A ferrite ring wound with litz wire, 68 mm outside, 33 mm in its opening and 30 mm high, lies on an insulating foot between two silicone pads, 54 mm outside and 32.5 mm in the bore, that are 3 mm thick and work best squeezed to 2.5; design what holds it down, for 400 units a year. The foot has an M5 thread 12 mm deep on the ring's axis, for an M5x55 screw with 2.4 mm of washers, and the turns must not be crushed however hard that screw is tightened. The same part carries three terminal posts with 6 mm M4 studs and 7 mm hexagons, 20 mm from the axis at 0, 45 and 90 degrees, at up to 520 V and in warm air.

Tightening must stop on something other than the winding. A 32 mm spigot therefore passes through the ring and seats on the foot. It is 35 mm long: 30 for the winding and 2.5 for each squeezed pad. The pads alone press on the turns, by the same amount however hard the screw is tightened, and the spigot centres the ring with 0.5 mm all round. A wound ring taller or lower than 30 mm adds its difference to the pads' 1 mm of squeeze, or takes it away.

The flange is 54 mm across and 8 mm thick. It covers the upper pad and gives the posts' 6 mm studs a full thread, with 2 mm to spare above the pad. Neighbouring posts stand 15 mm apart.

PEI insulates, stays stiff when warm and takes threads. The piece is turned, drilled 5.5 mm through for the screw and tapped in a jig. With 43 mm of clamp and the washers, the screw keeps 9.6 mm in the foot.

The model, in CadQuery:

```python
"""Toroid clamp."""

import math

import cadquery as cq

CLEAR = {2: 2.4, 3: 3.4, 4: 4.5, 5: 5.5, 6: 6.6}
CORE, CORE_BUILD = (63, 38, 25), 2.5  # R63 ring
CLAMP_D = 54
CLAMP_THICK = 8
PAD_SET = 2.5
CLAMP_SPIGOT = CORE[2] + 2 * (CORE_BUILD + PAD_SET)
TRANSFORMER_TURNS = 28
TRANSFORMER_TAPS = {17: 90, 24: 45, TRANSFORMER_TURNS: 0}  # turn: angle of its post; 100, 200 and 270 ohm


def on_circle(radius, angles):
    return [(radius * math.cos(math.radians(angle)), radius * math.sin(math.radians(angle))) for angle in angles]


CLAMP_POSTS = on_circle(20, TRANSFORMER_TAPS.values())
CLAMP_PILOT = CORE[1] - 2 * CORE_BUILD - 1

pilot = cq.Workplane("XY").circle(CLAMP_PILOT / 2).extrude(-CLAMP_SPIGOT)

clamp = (
    cq.Workplane("XY")
    .circle(CLAMP_D / 2)
    .extrude(CLAMP_THICK)
    .union(pilot)
    .faces(">Z")
    .workplane(origin=(0, 0, 0))
    .hole(CLEAR[5])
    .pushPoints(CLAMP_POSTS)
    .hole(4, CLAMP_THICK)
)

result = clamp
```
